A robot's lifting nut must stand above the arm, exactly in line with a second nut below. This part holds it there. Heights are from the arm's rim; angles are from straight ahead.

- Arm: 100 mm H7 pilot bore; M5 threads on a 114 mm circle at ±40° and ±110°.
- Nut's bearing ring, seated at 41 mm: body 66 mm across and 16 deep, flange 86 mm, six M5 screws on a 75 mm circle.
- A pulley under the nut turns between heights 9 and 23, with flanges 74 mm across.
- Its belt, 10 mm wide, leaves to the rear in a loop up to 70.2 mm wide.
- Loads along the axis: 600 N from the drive; about 5.2 kN downward if a dropped load lands on the buffer above (estimate).
- The nut goes in from above and the pulley from below.
- Make 600 a year.

Alignment of the two nuts comes first, so I turn the housing from 6061 tube. A 99.96 mm spigot, 4 mm long, finds the arm's pilot, and a 66 mm bore holds the nut.

Below, the bore opens to 78 mm up to height 25. That leaves 2 mm round the pulley's flanges and 2 mm above them. The upper 16 mm stay thick, 66 to 88 mm, to support the whole body of the bearing ring and take blind M5 threads 11 mm deep.

The belt needs a way out, so the rear is milled away from below, 74 mm wide, through spigot, flange and wall. The front half of the wall alone still has about 650 mm². At 5.2 kN that is 8 MPa on average, and bending from the open side adds to it, so there is ample reserve. The 126 mm flange is 6 mm thick, and its rear screws at ±110° stand outside the window.

The model, in OpenSCAD:

```openscad
// Nut housing.

$fn = 192;

eps = 0.01;

PITCH = 0.8;  // M5
CLEAR = 5.5;  // M5
PILOT_PLAY = 0.04;

CHASSIS_TOP = 486;
HOUSING_CIRCLE = 114;
HOUSING_ANGLES = [40, 110];
HOUSING_PILOT = 100;
HOUSING_SPIGOT = 4;
NUT_BODY = 66;
NUT_CIRCLE = 75;
SCREW_SEAT = 527;
HOUSING_FLANGE_T = 6;
HOUSING_ROOM = 25;
HOUSING_WINDOW_HALF = 37;

HOUSING_FLANGE = 126;
HOUSING_NECK = 88;
HOUSING_BORE = 78;
HOUSING_TOP = SCREW_SEAT - CHASSIS_TOP;
EDGE = 0.5;  // lead-in chamfer on every edge

TAP = 5;
TAP_DEPTH = 11;

module housing() {
    pilot = (HOUSING_PILOT - PILOT_PLAY) / 2;
    flange = HOUSING_FLANGE / 2;
    neck = HOUSING_NECK / 2;
    bore = HOUSING_BORE / 2;
    nut = NUT_BODY / 2;

    rotate_extrude()
        polygon([
            // outside, upward
            [pilot - EDGE, -HOUSING_SPIGOT],
            [pilot, -HOUSING_SPIGOT + EDGE],
            [pilot, 0],
            [flange - EDGE, 0],
            [flange, EDGE],
            [flange, HOUSING_FLANGE_T - EDGE],
            [flange - EDGE, HOUSING_FLANGE_T],
            [neck, HOUSING_FLANGE_T],
            [neck, HOUSING_TOP - EDGE],
            [neck - EDGE, HOUSING_TOP],
            // inside, downward
            [nut + EDGE, HOUSING_TOP],
            [nut, HOUSING_TOP - EDGE],
            [nut, HOUSING_ROOM + EDGE],
            [nut + EDGE, HOUSING_ROOM],
            [bore, HOUSING_ROOM],
            [bore, -HOUSING_SPIGOT + EDGE],
            [bore + EDGE, -HOUSING_SPIGOT]
        ]);
}

module window() {
    translate([-80, -HOUSING_WINDOW_HALF, -HOUSING_SPIGOT - eps])
        cube([80, 2 * HOUSING_WINDOW_HALF, HOUSING_SPIGOT + HOUSING_ROOM + eps]);
}

// Blind tapped hole, down from its mouth at the origin
module tapped_blind(d, depth) {
    r = d / 2;
    core = r - PITCH / 2;
    end = depth + 2 * PITCH;
    rotate_extrude()
        polygon([
            [0, eps],
            [r, eps],
            [r, -depth],
            [core, -depth],
            [core, -end],
            [0, -end - 0.6 * core]
        ]);
}

module housing_holes() {
    for (a = HOUSING_ANGLES, side = [1, -1])
        rotate([0, 0, side * a])
            translate([HOUSING_CIRCLE / 2, 0, -eps])
                cylinder(d = CLEAR, h = HOUSING_FLANGE_T + 2 * eps);
}

module screw_ring_taps() {
    for (k = [0 : 5])
        rotate([0, 0, 30 + 60 * k])
            translate([NUT_CIRCLE / 2, 0, HOUSING_TOP])
                tapped_blind(TAP, TAP_DEPTH);
}

difference() {
    housing();
    window();
    housing_holes();
    screw_ring_taps();
}
```
